A robot's computer stores its data on a 2.5 inch solid-state drive, which hangs on the front of a sheet-metal bulkhead. The drive's M3 threads are in its back and can't be reached once it is in place, because a relay board sits behind the bulkhead. Design the piece that lets the drive be removed from the front.

Datum: the drive's centre, x across, y up, in mm.

- Drive: 100 x 70 x 9.5, 80 g. Threads at x = 36 and -40.6, y = ±30.85, 3.5 deep.
- Bulkhead: M3 threads at (±44, 40), and 7 mm openings behind each of the drive's threads.
- Battery packs stand 21.5 in front of the bulkhead. Their leads cross this gap in front of the drive, and leave 11.25 free before the bulkhead.
- Knocks from driving over kerbs; dry air.

One is needed a year.

The drive is screwed to a carrier on the bench, and the carrier to the bulkhead from the front. With 11.25 mm to the packs' leads, the carrier should be thin: a flat plate of 1 mm 304 and the 9.5 mm drive take 10.5 mm.

The plate is as wide as the drive, 100 mm, and 80 mm high. The extra 10 mm forms an ear above the drive, where two M3 screws stay in reach of a key. Both sit along the top edge, and hold 143 g: the drive and the plate's own 63 g. The bulkhead backs the plate against rearward knocks only; one that throws it forward bends it at the screws. At twenty times the weight, 28 N pull 38 mm below them, which makes 1.1 N m. If only 20 mm of the plate's width at each screw takes this, the stress is 160 MPa, and 304 yields at about 210 MPa, so two screws are enough.

Four more 3.4 mm holes match the drive's threads. Screws 4 mm long pass through the plate and bite 3 mm, short of the bottom of the threads. Their heads sink into the bulkhead's openings, so the plate needs neither spacers nor a bend.

It is laser-cut, with 3 mm corners that don't snag cables.

The model, in OpenSCAD:

```openscad
// Drive plate.

$fn = 96;

SHEET = 1;
CLEAR_3 = 3.4;
SIDES = [1, -1];  // either side of the drive's centre, across or up
SSD_L = 100;
SSD_W = 70;
SSD_HOLES = [for (back = [14, 90.6], s = SIDES) [SSD_L / 2 - back, s * 30.85]];  // 2.5 inch drive, SFF-8201
SSD_PLATE_EAR = 10;
SSD_PLATE_R = 3;
SSD_PLATE_HOLES = [for (s = SIDES) [s * 44, 40]];

module rounded_rectangle(length, width, r) {
    offset(r = r)
        square([length - 2 * r, width - 2 * r], center = true);
}

linear_extrude(height = SHEET)
    difference() {
        translate([0, SSD_PLATE_EAR / 2])
            rounded_rectangle(SSD_L, SSD_W + SSD_PLATE_EAR, SSD_PLATE_R);
        for (p = concat(SSD_HOLES, SSD_PLATE_HOLES))
            translate(p)
                circle(d = CLEAR_3);
    }
```
